Design the treble half of a small guitar's rim. Datum: centreline at the neck end, on the top's face; x outward, y to the tail, z up, in mm.

- Outer face: straight to x = 35; tangent arcs (radius/turn) 95/25°, 71/66°, 240/19°, 54/−65°, 168/54°, 99/54°, 175/27°; straight to the centreline.
- Upper edge: z = −4, under an edging.
- Lower edge: the back, at z = −82 at the neck, falling 2.8° toward the tail.
- Neck dovetail passing through: half width 5.7 at its foot, z = −60, and 13.6 at z = −4.
- Tail wedge: half width 13 at z = −4, 10.5 at z = −65.5.
- Battery holder: opening 34 x 27, centred at z = −79; 2.2 mm screw at x = 22.5.
- Tail block: 56 wide and 15 thick, glued inside the rim at the tail; the holder's screw bites into it.

The neck joint puts 6.3 N m into the rim. Indoor humidity, 40 to 60%. We need 2,000 a year.

The rim has to hold a curved outline and stay light, so the side is a mahogany strip 2.5 mm thick, cut flat and bent hot over a form. The tightest arc, 54 mm at the waist, is over 21 thicknesses, which the wood can follow. Sawing the curve from solid would leave short grain at every bend.

The strip grows from 78 mm high at the neck to about 100 mm at the tail, because the back slopes. At the neck end a slanted cut lets the dovetail through with about 0.25 mm to spare at its flank. At the tail the end is cut to the wedge's slant, so that the wedge closes the joint between the two sides down to the battery opening. Below the opening the two ends meet on the centreline.

The battery opening leaves about 11 mm of wood below it. A 1.5 mm pilot hole takes the holder's screw. The outside is varnished, with the glue faces left bare.

The part in FreeCAD (millimetres):

```python
"""Treble side. Drawn as the bass side, its mirror image, at +x, and mirrored in the last line, so that the brief's outward x is -x in the result."""

from math import copysign, cos, radians, sin, tan
import FreeCAD as App
import Part
from FreeCAD import Vector

rim_arcs = [(95, 25), (71, 66), (240, 19), (54, -65), (168, 54), (99, 54), (175, 27)]  # radius and turn, neck to tail
neck_flat, body_depth, back_slope = 35, 85, 2.8
side_t = 2.5
back_t = 3
binding_h = 4
tail_block_t = 15
wedge_top, wedge_foot = 26, 21
dovetail_l, dovetail_depth, dovetail_r, dovetail_taper, dovetail_flare = 63, 13.5, 8, 8, 14
mount_screw = (2.2, 8, 4.2, 1.8)
pilot_l = 10
holder_window = (34, 27, 3)
holder_z = -79
holder_screw_x = 22.5


def rim_line(inset):
    """The arcs of the bass half of the outline, inset from the edge, each as its middle and end points."""
    x, y, heading = neck_flat, inset, 0
    arcs = []
    for radius, turn in rim_arcs:
        r = copysign(radius, turn) - inset
        middle, end = [
            (
                x + r * (sin(radians(heading + t)) - sin(radians(heading))),
                y - r * (cos(radians(heading + t)) - cos(radians(heading))),
            )
            for t in (turn / 2, turn)
        ]
        arcs.append((middle, end))
        (x, y), heading = end, heading + turn
    return arcs


def pilot(screw):
    return round(0.7 * screw[0], 1)


body_l = rim_line(0)[-1][1][1]
hands = (-1, 1)
wedge_z = holder_z + holder_window[1] / 2
BACK = App.Placement(Vector(0, 0, back_t - body_depth), App.Rotation(Vector(1, 0, 0), -back_slope))


def half_body(inset):
    """The bass half of the body as a solid block, inset from the edge."""
    start = Vector(0, inset, -binding_h)
    here = Vector(neck_flat, inset, -binding_h)
    edges = [Part.LineSegment(start, here).toShape()]
    for middle, end in rim_line(inset):
        there = Vector(*end, -binding_h)
        edges.append(Part.Arc(here, Vector(*middle, -binding_h), there).toShape())
        here = there
    tail = Vector(0, body_l - inset, -binding_h)
    edges.append(Part.LineSegment(here, tail).toShape())
    edges.append(Part.LineSegment(tail, start).toShape())
    return Part.Face(Part.Wire(edges)).extrude(Vector(0, 0, -2 * body_depth))


def upright_plate(corners, y, thickness):
    """A plate with the given corners (x, z), from y towards the tail."""
    points = [Vector(x, y, z) for x, z in corners]
    outline = Part.makePolygon(points + points[:1])
    return Part.Face(outline).extrude(Vector(0, thickness, 0))


def make_end_wedge():
    return upright_plate(
        [
            (-wedge_foot / 2, wedge_z),
            (wedge_foot / 2, wedge_z),
            (wedge_top / 2, -binding_h),
            (-wedge_top / 2, -binding_h),
        ],
        body_l - side_t,
        side_t,
    )


def holder_opening():
    """A window for an electric unit, and the pilot holes for its screws."""
    width, height, corner_r = holder_window
    depth = side_t + tail_block_t
    window = Part.makeBox(width, depth, height, Vector(-width / 2, body_l - depth, holder_z - height / 2))
    corners = [e for e in window.Edges if abs(e.tangentAt(e.FirstParameter).y) > 0.9]
    window = window.makeFillet(corner_r, corners)
    pilots = [
        Part.makeCylinder(pilot(mount_screw) / 2, pilot_l, Vector(h * holder_screw_x, body_l, holder_z), Vector(0, -1, 0))
        for h in hands
    ]
    return window.multiFuse(pilots)


def side_notch():
    """Corners (x, z) of the cut in a side's end that lets the dovetail through."""
    foot = dovetail_r - (dovetail_depth - side_t) * tan(radians(dovetail_flare)) + 0.3
    return [(0, -dovetail_l), (foot, -dovetail_l), (foot + (dovetail_l - binding_h) * tan(radians(dovetail_taper)), -binding_h)]


def bent_side():
    below_back = Part.makeBox(
        3 * body_l, 3 * body_l, 3 * body_depth, Vector(-1.5 * body_l, -1.5 * body_l, -3 * body_depth)
    )
    below_back.Placement = BACK
    notch = upright_plate([*side_notch(), (0, -binding_h)], 0, side_t)
    return (
        half_body(0)
        .cut(half_body(side_t))
        .cut(below_back)
        .cut(notch)
        .cut(make_end_wedge())
        .cut(holder_opening())
        .removeSplitter()
    )


result = bent_side().mirror(Vector(0, 0, 0), Vector(1, 0, 0))
Part.show(result)
```
